An air cylinder swings the beam of a sprue picker by pushing on a crank pin. This piece connects the cylinder's rod to the two ball bearings on that pin.

- Bearings: two 6200, 30 mm outside, 9 mm wide, side by side. Their outer rings must not creep or walk out.
- Rod: M14 × 1.5, in line with the bearings' centre; at least 16 mm of thread engaged.
- With the rod in, the cylinder's nose is 55 mm from the bearings' centre, and a 7 mm lock nut goes between.
- To the sides, measured from the bearings' middle plane: the crank's face at 19 mm, the column at 26 mm.
- Force: 628 N push, 551 N pull, reversing each cycle of the press.
- 400 a year, in a dusty hall.

The forces are small: 551 N over the eye's two walls, each 6 × 18 mm, is under 3 MPa while the pinch screw keeps the eye closed. Aluminium 6061-T6 is ample and keeps the moving mass down. At 400 a year it is milled from both sides.

The eye is 42 mm across and 18 mm wide, exactly the two bearings. Its 30 mm bore runs straight through with no shoulder, so something must hold the rings. A 2 mm slit above the bore and an M5 pinch screw close the eye on them.

Below the eye the body thickens to 26 × 26 mm. That leaves 6 mm of metal round the M14 thread and still clears the crank by 6 mm. The body ends 46 mm from the eye's centre; with the 7 mm lock nut, 2 mm remains before the cylinder's nose. The thread is 21 mm deep, and its drill point stops short of the bearing bore.

CAD program (CadQuery, mm):

```python
"""Rod end."""

from math import radians, tan
import cadquery as cq

CLEAR = {3: 3.4, 4: 4.5, 5: 5.5, 6: 6.6, 8: 9, 10: 11}  # ISO 273 medium
SLIT = 2
EYE_W, EYE_DROP, EYE_PINCH_Z = 18, 46, 23


def tapped(point, d, depth, pitch):
    """Blind threads, with the tap drill's run-out and point under them."""
    core, drilled = round(d - pitch + 0.001, 1), depth + 2 * pitch
    return (
        cq.Workplane("XZ", origin=point)
        .polyline([
            (0, 0),
            (d / 2, 0),
            (d / 2, depth),
            (core / 2, depth),
            (core / 2, drilled),
            (0, drilled + core / 2 * tan(radians(20))),
        ])
        .close()
        .revolve(360, (0, 0), (0, 1))
    )


shank = (
    cq.Workplane("XY", origin=(0, 0, -EYE_DROP))
    .box(26, 26, EYE_DROP + 32, centered=(True, True, False))
    .edges("|X")
    .fillet(2)
)
eye = (
    cq.Workplane("YZ")
    .circle(21)
    .extrude(13, both=True)
    .union(shank)
    .edges("|X")
    .filter(lambda e: abs(abs(e.Center().y) - 13) < 0.01 and abs(e.Center().z) < 20)
    .fillet(6)
)

for x in (-EYE_W / 2 - 5, EYE_W / 2):
    eye = eye.cut(cq.Workplane("XY", origin=(x, -22, -24)).box(5, 44, 57, centered=False))

# two 6200 bearings
bore = (
    cq.Workplane("XY")
    .polyline([
        (-EYE_W / 2, 0),
        (EYE_W / 2, 0),
        (EYE_W / 2, 15.5),
        (EYE_W / 2 - 0.5, 15),
        (-EYE_W / 2, 15),
    ])
    .close()
    .revolve(360, (0, 0), (1, 0))
)
eye = eye.cut(bore)
eye = eye.cut(cq.Workplane("XY").box(28, SLIT, 33, centered=(True, True, False)))

for d, depth in ((5, 26), (CLEAR[5], 13), (9.5, 3)):
    eye = eye.cut(
        cq.Workplane("XZ", origin=(0, -13, EYE_PINCH_Z)).circle(d / 2).extrude(-depth)
    )

eye = eye.cut(tapped((0, 0, -EYE_DROP), 14, 21, 1.5))

result = eye
```
